Inside a wafer pod's door, one rotor works two opposed latch plates. Heights count from the door's underside; angles are from +x, seen from above, with the door locked.

- It turns on an 8 mm post, rests on a ring at z = 2.8 (radius 38), and has a lid at z = 16. Unlocking is 70° clockwise.
- The opener's two pins (3.175 mm, 9.14 high) enter from below at radius 13.36, at 86° and 266°, with up to 64 N each. They come through arc slots; a pod mustn't seat if they are out of step.
- Steel dowels, 4 mm, at radius 23.5, at 125° and 305°, drive the plates, whose level underside is z = 7.
- Followers at radius 38, at 90° and 270°, stand at z = 10.5 when locked, hold for 6°, and reach z = 5.8 by 34°.
- Springs pull with up to 5 N at radius 36, at 22° and 202°, z = 9.1.
- Runs dry, without shedding particles.
- 300 a year, plus many for separate pods.

Everything here slides dry, under load and close to wafers, so I mould the cam in unfilled PEEK: it resists wear and has no glass to shed.

The base is a disc, 81 mm across and 3 mm thick. It carries the ramps at radius 38 and also covers the door's arc slots, so the pins can enter only through its own two holes. Those are about 3.4 mm wide with a 45° lead. Bosses lengthen them to z = 9.14; the pressure is then 64 / (3.2 x 3.9) = 5 MPa.

Each ramp has a level crest and falls 4.7 mm over 28°. The crest lets the lock hold through small angle errors. A 13 mm hub, nearly as high as the lid, keeps the disc from tilting on its post.

The dowels are pressed into 3.95 mm holes in bosses that end 0.3 mm below the plates. The spring posts are 3 mm thick: 5 N at 3.3 mm gives 6 MPa at the root.

The model, in CadQuery:

```python
"""Cam. Drawn locked, on the door's origin. It locks in two stages: its two pins push the plates out, then its ramps lift their tails.
It lies over the door's slots, so that the pod seats only with the pins in its latch holes."""

from math import cos, radians, sin, tan
import cadquery as cq


def polar(radius, angle):
    return radius * cos(radians(angle)), radius * sin(radians(angle))


def slope(angle):
    return tan(radians(angle))


SIDES = (1, -1)
DRAFT, LEAST_DRAFT = 1, 0.5
LATCH_PIN_CIRCLE = 26.72
LATCH_PIN_H = 9.14
LATCH_HOLE_D = 3.4
LOCKED = 86
LATCH_PINS = [polar(LATCH_PIN_CIRCLE / 2, turn + LOCKED) for turn in (0, 180)]
WALL = 2.5
RIB_ROOT_R = 0.7
EDGE_R = 1
DOOR_SPLIT = 16
LATCH_Z = 7
LATCH_PLAY = 0.3
ROCK = 3.3
ROCKER_Y = 119
ROCKER_PLAY = 0.2
ROCKER_D = DOOR_SPLIT - WALL - ROCKER_PLAY
ROCKER_Z = DOOR_SPLIT - ROCKER_D / 2
ROCKED = cq.Location((0, ROCKER_Y, ROCKER_Z), (1, 0, 0), -ROCK) * cq.Location((0, -ROCKER_Y, LATCH_Z - ROCKER_Z))
CAM_D = 81
CAM_T = 3
CAM_Z = WALL + LATCH_PLAY
CAM_PIVOT_D = 8
CAM_TOP = CAM_Z + CAM_T
CAM_HOLD = 6
CAM_RAMP = 28
CAM_DWELL = 35
CAM_PIN_R = 23.5
CAM_PIN_D = 4
CAM_PIN_PRESS = 0.05
CAM_PIN_BOSS_D = 9
CAM_PINS = [polar(CAM_PIN_R, turn + CAM_DWELL) for turn in (90, 270)]
RAMP_R = 38
RAMP_W = 4
RAMP_BACK = 6
RUNNER_AT = (0, RAMP_R, CAM_TOP - LATCH_Z)
RAMP_TOP = (ROCKED * cq.Location(RUNNER_AT)).toTuple()[0][2]
CAM_HUB_D = 13
CAM_SOCKET_D = 7.8
CAM_SOCKET_LEAD = 0.8
POST_GAP = 0.5
SPRING_POST_D = 3
SPRING_HOOK = polar(36, 22)
AXIS = (0, 0, 0), (0, 0, 1)


def pegs(d, z0, z1, points=((0, 0),), draft=LEAST_DRAFT):
    """Moulded bosses or core pins: d across at z0, narrowing toward z1."""
    cone = cq.Solid.makeCone(d / 2, d / 2 - (z1 - z0) * slope(draft), z1 - z0)
    return (
        cq.Workplane("XY", origin=(0, 0, z0))
        .pushPoints(list(points))
        .eachpoint(lambda loc: cone.moved(loc), True)
    )


def cam_ramp():
    """The ramp under the rear plate's tail: a level crest, then a helix down to the cam's face."""
    rise = RAMP_TOP - CAM_TOP
    lean = rise * slope(DRAFT)
    # drawn with its back end on the x axis, and over-long at both ends
    ramp = (
        cq.Workplane("XZ")
        .polyline([
            (RAMP_R - RAMP_W / 2, CAM_TOP),
            (RAMP_R + RAMP_W / 2, CAM_TOP),
            (RAMP_R + RAMP_W / 2 - lean, RAMP_TOP),
            (RAMP_R - RAMP_W / 2 + lean, RAMP_TOP),
        ])
        .close()
        .revolve(2 * RAMP_BACK + CAM_HOLD + 1.25 * CAM_RAMP, (0, 0, 0), (0, 1, 0))
        .rotate(*AXIS, -RAMP_BACK)
    )
    # the back end, with its draft
    back = (
        cq.Workplane("YZ")
        .polyline([
            (-lean, CAM_TOP - rise),
            (2 * lean, RAMP_TOP + rise),
            (-10, RAMP_TOP + rise),
            (-10, CAM_TOP - rise),
        ])
        .close()
        .extrude(CAM_D)
    )
    ramp = ramp.cut(back)
    ramp = (
        ramp.edges()
        .filter(lambda e: e.Center().y < 1 and e.BoundingBox().zlen > rise / 2)
        .fillet(EDGE_R)
    )
    fall = cq.Wire.makeHelix(rise * 360 / CAM_RAMP, 2 * rise, RAMP_R, cq.Vector(0, 0, CAM_TOP), lefthand=True)
    above = (
        cq.Workplane("XZ")
        .center(RAMP_R, CAM_TOP + rise / 2)
        .rect(RAMP_W + 2 * WALL, 2 * rise)
        .sweep(cq.Workplane(obj=fall), isFrenet=True)
        .rotate(*AXIS, RAMP_BACK + CAM_HOLD + 1.5 * CAM_RAMP)
    )
    return ramp.cut(above).rotate(*AXIS, 90 - RAMP_BACK)


cam = (
    cq.Workplane("XY", origin=(0, 0, CAM_Z))
    .circle(CAM_D / 2)
    .extrude(CAM_T)
    .union(pegs(CAM_HUB_D, CAM_TOP, DOOR_SPLIT - LATCH_PLAY))
    .union(pegs(CAM_SOCKET_D, CAM_TOP, LATCH_PIN_H, LATCH_PINS))
    .union(pegs(SPRING_POST_D, CAM_TOP, DOOR_SPLIT - POST_GAP, [(side * SPRING_HOOK[0], side * SPRING_HOOK[1]) for side in SIDES]))
    .union(pegs(CAM_PIN_BOSS_D, CAM_TOP, LATCH_Z - LATCH_PLAY, CAM_PINS))
)
# the roots of the bosses
cam = (
    cam.edges("%CIRCLE")
    .filter(lambda e: abs(e.Center().z - CAM_TOP) < 0.01 and e.radius() < CAM_D / 2 - 1)
    .fillet(RIB_ROOT_R)
)
ramp = cam_ramp()
cam = cam.union(ramp).union(ramp.rotate(*AXIS, 180))
cam = cam.cut(pegs(CAM_PIVOT_D + LATCH_PLAY, CAM_Z, DOOR_SPLIT))
cam = cam.faces("<Z").edges(cq.selectors.RadiusNthSelector(0)).chamfer(RIB_ROOT_R)
# latch holes of SEMI E19.4
cam = cam.cut(pegs(LATCH_HOLE_D + 0.05, CAM_Z, DOOR_SPLIT, LATCH_PINS))
cam = cam.cut(pegs(LATCH_HOLE_D + 2 * CAM_SOCKET_LEAD, CAM_Z, CAM_Z + CAM_SOCKET_LEAD, LATCH_PINS, 45))
cam = cam.cut(
    cq.Workplane("XY", origin=(0, 0, CAM_Z))
    .pushPoints(CAM_PINS)
    .circle((CAM_PIN_D - CAM_PIN_PRESS) / 2)
    .extrude(LATCH_Z - CAM_Z)
)

result = cam
```
